- Joins the sliding rod of a hexapod leg to its upper joint.
- Datum: middle of the joint pin, which lies along y; z points away from the rod.
- Rod: 16 mm across, shoulder at z −20, with a male M10 × 1 stud 10 mm long.
- Pin: 5 m6 × 30 mm, hardened.
- On the pin, 20.0 mm of block, washers, 10 mm shims and a disc spring. The spring presses with up to 220 N. The block reaches down to z −5.5.
- A second pin, square to this one, lies at z 9 and belongs to the top plate. The yoke swings 39° about its own pin and up to 56° about that one, partly inside a 48 mm recess that begins at z 9.5 when the joint is square. The recess is 7 mm deep and centred 3.5 mm from the joint's axis, toward the side to which the yoke leans. In it, a 22 mm scoop, centred 8.5 mm toward the same side, goes 9.7 mm deep to make room for the ear.
- Thrust: 300 N, 500 N peak, push and pull. No lost motion.
- It must be tightened on the rod with a hand tool.
- Yearly need: 720.

The steep swing inside the recess decides the shape. The body is 32 mm at its widest and tapers to about 24 mm at the ears' tips, so they stay clear of the recess. It is turned from stainless 303 bar, then the gap and flanks are milled.

The ears flare by 16° a side towards the root. The gap is 9.5 mm deep below the pin, 4 mm beyond the block, with a 4 mm blend at its floor. That blend ends 0.5 mm short of the shim at one ear and the spring at the other, so both bear on a flat face. A 30° ramp at each tip squeezes the spring during assembly.

One ear is bored 4.98 mm to grip the pin. The other is 5.02 mm and takes retaining compound, so no press force passes through the washers.

Below the ears, a 23 mm collar holds two 2.5 mm holes for a pin spanner. The M10 × 1 thread runs 10.5 mm, through to the gap, and takes the whole stud.

CAD program (FreeCAD, mm):

```python
"""Rod yoke."""

import math
import FreeCAD as App
import Part
from FreeCAD import Vector

LEAD_IN = 0.5
PIN_SEAT, PIN_PASS = 4.98, 5.02  # both H7: the pin is 0.012 to 0.032 tight in the far ear, and bonded with 0.008 to 0.028 of play in the near one
NEAR_SHIM = 0.5
FAR_SHIM = 0.2
SPRING_FITTED = 0.5
GAP = 20
EAR_R = 6
GAP_SHIFT = (NEAR_SHIM - FAR_SHIM - SPRING_FITTED) / 2  # toward the far ear, so that the block stands in the fork's middle
EAR_RAMP, RAMP_ANGLE = 0.8, 30  # the lead-in at an ear's tip, which squeezes the spring as the block goes in
ROD_THREAD = (10, 1)
YOKE_D, YOKE_L, YOKE_TIPS, YOKE_COLLAR, YOKE_COLLAR_L, YOKE_FLOOR, YOKE_BLEND = 32, 20, 23, 23, 6, 9.5, 4  # the blend ends 0.5 short of shim and spring
TOMMY_D, TOMMY_ANGLE = 2.5, -30
X, Y, Z = Vector(1, 0, 0), Vector(0, 1, 0), Vector(0, 0, 1)


def outline(corners, across, up):
    """A face through corners (x, y) or (x, y, size), x along across and y along up: a positive size chamfers the corner, a negative one rounds it."""
    points, cuts = [across * c[0] + up * c[1] for c in corners], []
    for k, (p, corner) in enumerate(zip(points, corners)):
        back, ahead = ((points[j % len(points)] - p).normalize() for j in (k - 1, k + 1))
        size, half = corner[2] if len(corner) > 2 else 0, back.getAngle(ahead) / 2
        leg = size if size >= 0 else -size / math.tan(half)
        crest = p + (back + ahead).normalize() * (size - size / math.sin(half)) if size < 0 else None
        cuts.append((p + back * leg, crest, p + ahead * leg))
    edges = []
    for (start, crest, end), following in zip(cuts, cuts[1:] + cuts[:1]):
        if crest is not None:
            edges.append(Part.Arc(start, crest, end).toShape())
        elif (end - start).Length > 1e-6:
            edges.append(Part.LineSegment(start, end).toShape())
        if (following[0] - end).Length > 1e-6:
            edges.append(Part.LineSegment(end, following[0]).toShape())
    return Part.Face(Part.Wire(edges))


def half_section(profile):
    """What is revolved about Z; the profile's corners are (diameter, z) or (diameter, z, size)."""
    return outline([(d / 2, *rest) for d, *rest in profile], X, Z)


def pin_seat(across):
    """The pin's room in a fork: both ears reamed in line, the near one (+y) wider, with a lead-in at each mouth."""
    near, far = ([(d, 0), (d, across / 2 - LEAD_IN), (d + 4 * LEAD_IN, across / 2 + LEAD_IN), (0, across / 2 + LEAD_IN)] for d in (PIN_PASS, PIN_SEAT))
    points = [Vector(d / 2, y, 0) for d, y in near + [(d, -y) for d, y in far[::-1]]]
    return Part.Face(Part.makePolygon(points + points[:1])).revolve(Vector(0, 0, 0), Y, 360)


def ear_side(tip, flare, root, blend):
    """A strut's fork seen along its pin: the ear's tip points to +z, and its flanks blend into shoulders at -root."""
    apex = tip / math.sin(math.radians(flare))
    half = (apex + root) * math.tan(math.radians(flare))
    return outline([(0, apex, -tip), (-half, -root, -blend), (-30, -root), (-30, -70), (30, -70), (30, -root), (half, -root, -blend)], X, Z)


def fork_gap(floor, blend, tip):
    """The gap between two ears, seen across the pin, with a ramp at each tip."""
    side = [(GAP / 2, -floor, -blend), (GAP / 2, tip - EAR_RAMP), (GAP / 2 + 2 * EAR_RAMP * math.tan(math.radians(RAMP_ANGLE)), tip + EAR_RAMP)]
    corners = side + [(-x, *rest) for x, *rest in side[::-1]]
    return outline([(x + GAP_SHIFT, *rest) for x, *rest in corners], Y, Z)


def extrude_both(face, direction, amount):
    """The face extruded by amount to each side."""
    return face.translated(direction * -amount).extrude(direction * (2 * amount))


YOKE = [(ROD_THREAD[0], -YOKE_L), (YOKE_COLLAR, -YOKE_L, LEAD_IN), (YOKE_COLLAR, YOKE_COLLAR_L - YOKE_L), (YOKE_D, -7, -10), (YOKE_D, 1, -6),
        (YOKE_TIPS, EAR_R + 0.5), (ROD_THREAD[0] + 1, EAR_R + 0.5), (ROD_THREAD[0] + 1, 1 - YOKE_FLOOR), (ROD_THREAD[0], 1 - YOKE_FLOOR)]
YOKE_EAR, YOKE_GAP = (EAR_R, 16, YOKE_L - YOKE_COLLAR_L, YOKE_BLEND), (YOKE_FLOOR, YOKE_BLEND, EAR_R)

seat = pin_seat(YOKE_D)
yoke = half_section(YOKE).revolve(Vector(0, 0, 0), Z, 360)
yoke = yoke.common(extrude_both(ear_side(*YOKE_EAR), Y, YOKE_D))
yoke = yoke.cut(extrude_both(fork_gap(*YOKE_GAP), X, YOKE_D))
yoke = yoke.cut(seat)
for a in (0, 180):
    angle = math.radians(TOMMY_ANGLE + a)
    outward = Vector(math.cos(angle), math.sin(angle), 0)
    bottom = outward * (YOKE_COLLAR / 2 - TOMMY_D) + Z * (YOKE_COLLAR_L / 2 - YOKE_L)
    yoke = yoke.cut(Part.makeCylinder(TOMMY_D / 2, 2 * TOMMY_D, bottom, outward))  # for a pin spanner

result = yoke.removeSplitter()
Part.show(result)
```
